- Joins two servo motors whose axes cross, at the hips, ankles and elbows of a small humanoid robot.
- Datum: the crossing point, with both motor tails pointing down.
- Front motor: axis across, body 29 mm wide between its side faces. Each side face offers two M2 holes 8.25 mm behind the datum, one 8.25 mm above it and one 28.25 mm below. On the axis, one side face carries an 18 mm horn on an 8 mm hub, with 1.9 mm between face and horn; the other has a 7 mm pivot boss.
- Rear motor: axis fore and aft, body 21 mm wide, from 11 to 40 mm behind the datum. Its 18 mm horn points backward. Its rear face has M2 holes 8.25 mm to either side, at the same two heights.
- Another bracket grips the front motor and ends 4.5 mm ahead of the datum.
- Link plates swing past on both sides, their inner faces 39 mm apart.
- Worst torque between the motors: 2.5 N m, at hip and ankle.
- Six a year.

A U round the rear motor reaches both bodies in one piece. Its web carries the rear motor on four screws, with an 18.6 mm hole for the horn. Its cheeks run forward, 29 mm apart, to two screws each in the front motor. Over the cheeks it is 32 mm wide, which leaves 3.5 mm a side for screw heads under the link plates.

I take 1.5 mm 5052, laser cut and bent. The legs are 37 mm high on a 32 mm base, so the press needs a gooseneck punch to clear the first leg.

A 16 × 26 mm window lightens each cheek. The 2.5 N m loads the cheeks with about 82 N each. The strips above and below the window are 8.5 mm deep, and each sees 41 N × 8 mm / 18 mm³ = 18 MPa, so the window costs no needed strength.

CAD program (FreeCAD, mm):

```python
"""Rear holder. Carries the roll servo on its web and reaches forward to the pitch servo"""

import FreeCAD as App
import Part
from FreeCAD import Vector

X = Vector(1, 0, 0)
Y = Vector(0, 1, 0)
THIN = 1.5
M2_CLEAR = 2.4
SERVO_W, SERVO_L, SERVO_H = 21, 41, 29
FACE = SERVO_H / 2
NOSE = SERVO_W / 2
LUG = 8.25
TAIL_LUG = 28.25
LUGS = [(x, y) for y in (LUG, -TAIL_LUG) for x in (-LUG, LUG)]
HORN_PASS = 18.6
HOLDER_W = SERVO_H + 2 * THIN
HOLDER_TOP = 11.5
REAR_HOLDER_L = 31.5
HOLDER_GAP = 4.5
ROLL_Y = NOSE + 0.5 + FACE  # middle of the roll servo


def rounded_block(width, depth, length, r):
    """A block reaching from y = 0 to -depth, with its two upright edges at y = 0 rounded."""
    block = Part.makeBox(width, depth, length, Vector(-width / 2, -depth, 0))
    corners = [e for e in block.Edges
               if abs(e.CenterOfMass.y) < 1e-6 and abs(abs(e.CenterOfMass.x) - width / 2) < 1e-6]
    return block.makeFillet(r, corners)


def u_section(width, height, length, t):
    """A U of sheet, width over its legs: the outside of its base lies at y = 0, its legs point to -y."""
    inside = rounded_block(width - 2 * t, height - t, length, t)
    inside.translate(Vector(0, -t, 0))
    return rounded_block(width, height, length, 2 * t).cut(inside)


def servo_seat():
    """Hole groups of a plate that is screwed to a servo's case, with the horn passing through it."""
    return [(HORN_PASS, [(0, 0)]), (M2_CLEAR, LUGS)]


back = ROLL_Y + FACE + THIN
holder = u_section(HOLDER_W, back - HOLDER_GAP, REAR_HOLDER_L + HOLDER_TOP, THIN)
holder.translate(Vector(0, back, -REAR_HOLDER_L))

cuts = []
for d, places in servo_seat():
    for x, z in places:
        cuts.append(Part.makeCylinder(d / 2, back + THIN, Vector(x, 0, z), Y))
for y, z in LUGS[1::2]:
    cuts.append(Part.makeCylinder(M2_CLEAR / 2, 2 * HOLDER_W, Vector(-HOLDER_W, y, z), X))

# lightening window
window = Part.makeBox(2 * HOLDER_W, 16, 26,
                      Vector(-HOLDER_W, ROLL_Y - 2 - 16 / 2, NOSE - SERVO_L / 2 - 26 / 2))
window = window.makeFillet(4, [e for e in window.Edges if abs(e.Length - 2 * HOLDER_W) < 1e-6])
cuts.append(window)

for tool in cuts:
    holder = holder.cut(tool)

result = holder.removeSplitter()
Part.show(result)
```
